In a rotary vacuum valve, a soft disc is pressed by springs against a turning one. Six of these parts carry vacuum or air between the fixed cover and the soft disc, and keep it from turning while it follows its wear.

Heights are from the cover's face:
- Cover: a flat-bottomed 6 mm hole, 6 deep, fed by a 3.2 mm hole in its floor.
- Soft disc: a 6 mm socket from 2 to 8 above the face, with a 2.2 mm hole in its roof. The disc rises by up to 1 mm in its life and must tilt slightly to find its seat.
- The joint to the disc must hold a vacuum of 70 kPa as it moves.
- Side load from friction: about 1 N on each.
- Dry air, 18 to 30 °C.
- 720 a year.

The part needs a fixed end, a loose end and a sliding seal. At 720 a year, free-cutting brass C360 can be turned, bored and parted in one chucking.

The lower 6 mm measure 5.97 across, which leaves a thin gap for retaining compound in the cover's hole. Above the face the stem narrows to 5.8. That gives the disc 0.1 all round, enough to tilt, while six stems together still stop it from turning.

A groove 1.3 wide and 4.4 across takes a 4.2 x 1 O-ring. Between groove and socket there is 0.8 for the 1 mm cord, a squeeze of 20 %. The groove starts 4.3 above the cover, so the seal is still inside the socket when the disc has risen by 1 mm.

The top ends 0.7 below the socket's roof and can't hold the disc up. The 2.2 bore matches the disc's hole and leaves 1.1 of wall under the groove.

CAD program (CadQuery, mm):

```python
"""Supply stem, upright on its lower end, which lies at z = 0, 6 below the cover's face.

The heights among the constants are from the cover's underside, 22 below its face.
"""

import cadquery as cq

LEAD = 0.5  # lead-in of seats and spigots
BOND = 0.03
COVER_BOSS_TOP = 22
STEM_D = 6
STEM_Z = 16
STEM_TOP = 29.3
STEM_BORE = 2.2
STEM_FLOAT = 0.1
STEM_GROOVE_Z = 26.3
STEM_GROOVE_W = 1.3
STEM_GROOVE_D = 4.4

STEM_FOOT_R = (STEM_D - BOND) / 2
STEM_TIP_R = STEM_D / 2 - STEM_FLOAT
STEM_PROFILE = [
    (STEM_BORE / 2, STEM_Z),
    (STEM_FOOT_R - LEAD, STEM_Z),
    (STEM_FOOT_R, STEM_Z + LEAD),
    (STEM_FOOT_R, COVER_BOSS_TOP),
    (STEM_TIP_R, COVER_BOSS_TOP + LEAD),
    (STEM_TIP_R, STEM_GROOVE_Z),
    (STEM_GROOVE_D / 2, STEM_GROOVE_Z),
    (STEM_GROOVE_D / 2, STEM_GROOVE_Z + STEM_GROOVE_W),
    (STEM_TIP_R, STEM_GROOVE_Z + STEM_GROOVE_W),
    (STEM_TIP_R, STEM_TOP - LEAD),
    (STEM_TIP_R - LEAD, STEM_TOP),
    (STEM_BORE / 2, STEM_TOP),
]

stem = (
    cq.Workplane("XZ", origin=(0, 0, -STEM_Z))
    .polyline(STEM_PROFILE)
    .close()
    .revolve(360, (0, 0, 0), (0, 1, 0))
)

result = stem
```
